Two small drives meet at a robot's wrist: one tilts the hand, the other turns it. They need a common housing.

Datum: the crossing of tilt axis and tool axis.

- Tilt drive: its 91 mm collar seats 46 from the tool axis, toward the forearm. Behind it a 76 neck enters the housing. Its circuit board, 66 across, ends up 30 beyond the tool axis on the far side.
- Turning drive: the same collar and neck seat 117.5 along the tool. Its board lies 41.5 from the tilt axis.
- Each is held by eight M3 screws on an 83 circle, driven from the collar's side. They take twelve even places with every third left out. At the turning drive the places left out lie along the tilt axis and square to it; at the tilt drive they are turned 30 degrees from the tool axis, clockwise as seen from the forearm.
- The forearm's face begins 53 from the tool axis.
- The leads between the two boards are joined by hand after the drives are in; a separate cover may close the opening.

Each drive peaks at 70 N m. The maker needs 60 housings a year and can't pay for a die.

The drives stand square to each other, so the housing is a short drum with a neck growing from its side. I cast it in sand, in A356, round one core; the same core makes the service opening. Milling then only touches the seats.

The drum is 112 mm across and ends 52 from the tool axis, 1 mm short of the forearm. The neck runs into a round end of 91, flush with the drive's collar. Both seats have a 76.04 pilot bore and eight M3 threads. The metal behind them is thicker than the 4.5 mm wall: 8 mm at the tilt drive and 12 at the other.

On the far side the drum stops 18 mm past the tool axis. The tilt drive's board then stands 12 mm outside the rim, where fingers reach its plugs, and the other board can be seen through the opening. Four M3 threads in inner lugs hold the cover.

The model, in CadQuery:

```python
"""Wrist housing. Origin where the axes cross, z toward the tool, x toward the forearm. J6 is the tilt axis, J7 the tool axis."""

import math
import cadquery as cq

PITCH = {2: 0.4, 3: 0.5, 4: 0.7, 5: 0.8, 6: 1, 8: 1.25}
TAP_DRILL = {2: 1.6, 3: 2.5, 4: 3.3, 5: 4.2, 6: 5, 8: 6.8}
LEAD = 0.5
SLIP = 0.04
SPLINE_BOLTS = 12
ROLLER_W = 8
SENSOR_PROUD = 3.5

# the small drive
BODY_D = 91  # housings
NECK_D = 76
RING_T = 8  # bearing ring
RING_CIRCLE = 83

LONG_ANGLES = [k * 360 / SPLINE_BOLTS for k in range(SPLINE_BOLTS) if k % 3]  # of twelve places in a drive's collar, these eight hold it in the housing
WALL = 4.5  # of the castings
LUG_W = 7.5
LUG_L = 10.5
WRIST_R = 56
WRIST_SEAM = 52
WRIST_BACK, WRIST_ROUND, WRIST_CAP, WRIST_CAP_R = -48, 26, -18, 70
WRIST_SCREW_R, WRIST_SCREWS = 49, (62, 138, 222, 298)
J6_SEAT, J7_TOP = 46, 139  # the small drives: J6's flange from the middle plane, J7's sensor from J6
J6_CLOCK = -120  # turns its board's sockets away from J7's board
WRIST_END = J7_TOP - SENSOR_PROUD - RING_T - ROLLER_W - 2
WRIST_ROWS = ((0, 54.5, -45, 49, 2.8, 3.4), (22, 54, -46.5, 50.5, 2.7, 3.2), (44, 51.5, -47, 50.5, 2.4, 2.7), (70, 47.5, -46.5, 48, 2.1, 2.15), (95, 46, -46, 46, 2, 2), (WRIST_END, 45.5, -45.5, 45.5, 2, 2))
DRUM = cq.Plane(origin=(0, 0, 0), xDir=(0, 0, -1), normal=(1, 0, 0))  # the drum's own plane: z toward the forearm, x away from the neck


def polar(r, angle):
    return r * math.cos(math.radians(angle)), r * math.sin(math.radians(angle))


def around(d, angles):
    """Places on a bolt circle."""
    return [polar(d / 2, a) for a in angles]


def across(x):
    """A workplane across the drum at x."""
    return cq.Workplane(DRUM).workplane(offset=x)


def tapped(places, size, depth, way=-1):
    """Blind tapped holes: the thread at its major diameter and the drill's run-on."""
    thread = places.circle(size / 2).extrude(way * depth)
    drill = places.circle(TAP_DRILL[size] / 2).extrude(way * (depth + 2 * PITCH[size]))
    return thread.union(drill)


def section(z, half, x0, x1, n0, n1):
    """A link's outline across Z: half its width to each side at x = 0, from x0 to x1. n: 2 is an ellipse, 5 nearly square."""
    edges = []
    for high, power in ((x1, n1), (x0, n0)):
        turns = [k * math.pi / 400 for k in range(401)]
        rise = [abs(math.sin(t)) ** (2 / power) if 0 < k < 400 else 0 for k, t in enumerate(turns)]
        fine = [cq.Vector(high * r, half * math.copysign(abs(math.cos(t)) ** (2 / power), math.cos(t)), z) for t, r in zip(turns, rise)]
        run = [0]
        for a, b in zip(fine, fine[1:]):
            run.append(run[-1] + (b - a).Length)
        points = [fine[0]]
        for k in range(1, 12):
            s = run[-1] * k / 12
            i = sum(r <= s for r in run) - 1
            points.append(fine[i] + (fine[i + 1] - fine[i]) * ((s - run[i]) / (run[i + 1] - run[i])))
        points.append(fine[-1])
        ways = [cq.Vector(math.copysign(run[-1] / 12, way * high), 0, 0) for way in (1, -1)]
        edges.append(cq.Edge.makeSpline(points, tangents=ways, parameters=list(range(13)), scale=False))
    return cq.Wire.assembleEdges(edges)


def even(rows, count=14):
    """Rows at even steps of their first size, on curves that pass through the given ones and never overshoot."""
    steps = [b[0] - a[0] for a, b in zip(rows, rows[1:])]
    rates = [[(v - u) / h for u, v in zip(a, b)] for a, b, h in zip(rows, rows[1:], steps)]
    slopes = [rates[0], *([2 * p * q / (p + q) if p * q > 0 else 0 for p, q in zip(a, b)] for a, b in zip(rates, rates[1:])), rates[-1]]
    out = []
    for i in range(count):
        s, k = i * sum(steps) / (count - 1), 0
        while k < len(steps) - 1 and s > steps[k]:
            s, k = s - steps[k], k + 1
        t, h = s / steps[k], steps[k]
        out.append([(1 + 2 * t) * (1 - t) ** 2 * a + t * (1 - t) ** 2 * h * p + t * t * (3 - 2 * t) * b + t * t * (t - 1) * h * q
                    for a, b, p, q in zip(rows[k], rows[k + 1], slopes[k], slopes[k + 1])])
    return out


def flowing(rows):
    """A smooth solid along Z through rows as for section()."""
    return cq.Workplane(obj=cq.Solid.makeLoft([section(*row) for row in even(rows)]))


def barrel(r, x0, x1, edge):
    """A drum about X from x0 back to x1, its end at x1 rounded."""
    return (
        cq.Workplane("XY")
        .moveTo(x0, 0)
        .lineTo(x0, r)
        .lineTo(x1 + edge, r)
        .tangentArcPoint((x1, r - edge), relative=False)
        .lineTo(x1, 0)
        .close()
        .revolve(360, (0, 0, 0), (1, 0, 0))
    )


def lugs(angles, x0, x1):
    """Bosses for a cap's screws, each webbed outward to the wall."""
    bosses = across(x0)
    for a in angles:
        bosses = bosses.moveTo(*polar(WRIST_SCREW_R + 9, a)).slot2D(18 + LUG_W, LUG_W, a)
    return bosses.extrude(x1 - x0)


def bore(d, mouth, floor):
    """A bore about Z with a lead-in at its mouth."""
    r = d / 2
    return (
        cq.Workplane("XZ")
        .polyline([(0, floor), (r, floor), (r, mouth - LEAD), (r + LEAD, mouth), (r + LEAD, mouth + 1), (0, mouth + 1)])
        .close()
        .revolve(360, (0, 0, 0), (0, 1, 0))
    )


def wrist_body(wall=0):
    rows = [(z, w - wall, x0 + wall, x1 - wall, n0, n1) for z, w, x0, x1, n0, n1 in WRIST_ROWS]
    return flowing(rows).union(barrel(WRIST_R - wall, WRIST_SEAM - wall, WRIST_BACK + wall, WRIST_ROUND - wall))


def wrist_room():
    return (
        wrist_body(WALL)
        .cut(across(J6_SEAT - 8).circle(65).extrude(60 - (J6_SEAT - 8)))
        .cut(cq.Workplane("XY", origin=(0, 0, WRIST_END - 12)).circle(50).extrude(13))
        .cut(lugs(screw_angles, WRIST_CAP - 2, WRIST_CAP + LUG_L))
    )


screw_angles = [a + 180 for a in WRIST_SCREWS]
j6_places = around(RING_CIRCLE, [a + J6_CLOCK for a in LONG_ANGLES])
j7_places = around(RING_CIRCLE, LONG_ANGLES)
cap_places = around(2 * WRIST_SCREW_R, screw_angles)

housing = (
    wrist_body()
    .cut(wrist_room())
    .cut(across(-80).circle(WRIST_CAP_R).extrude(WRIST_CAP + 80))
    .cut(across(J6_SEAT).circle((BODY_D + 1) / 2).extrude(WRIST_SEAM + 1 - J6_SEAT))
    .cut(bore(NECK_D + SLIP, J6_SEAT, J6_SEAT - 10).rotate((0, 0, 0), (0, 1, 0), 90))
    .cut(bore(NECK_D + SLIP, WRIST_END, WRIST_END - 14))
    .cut(across(J6_SEAT).pushPoints(j6_places).circle(1.5).extrude(-10))
    .cut(tapped(cq.Workplane("XY", origin=(0, 0, WRIST_END)).pushPoints(j7_places), 3, 7))
    .cut(tapped(across(WRIST_CAP).pushPoints(cap_places), 3, 7, way=1))
)

result = housing
```
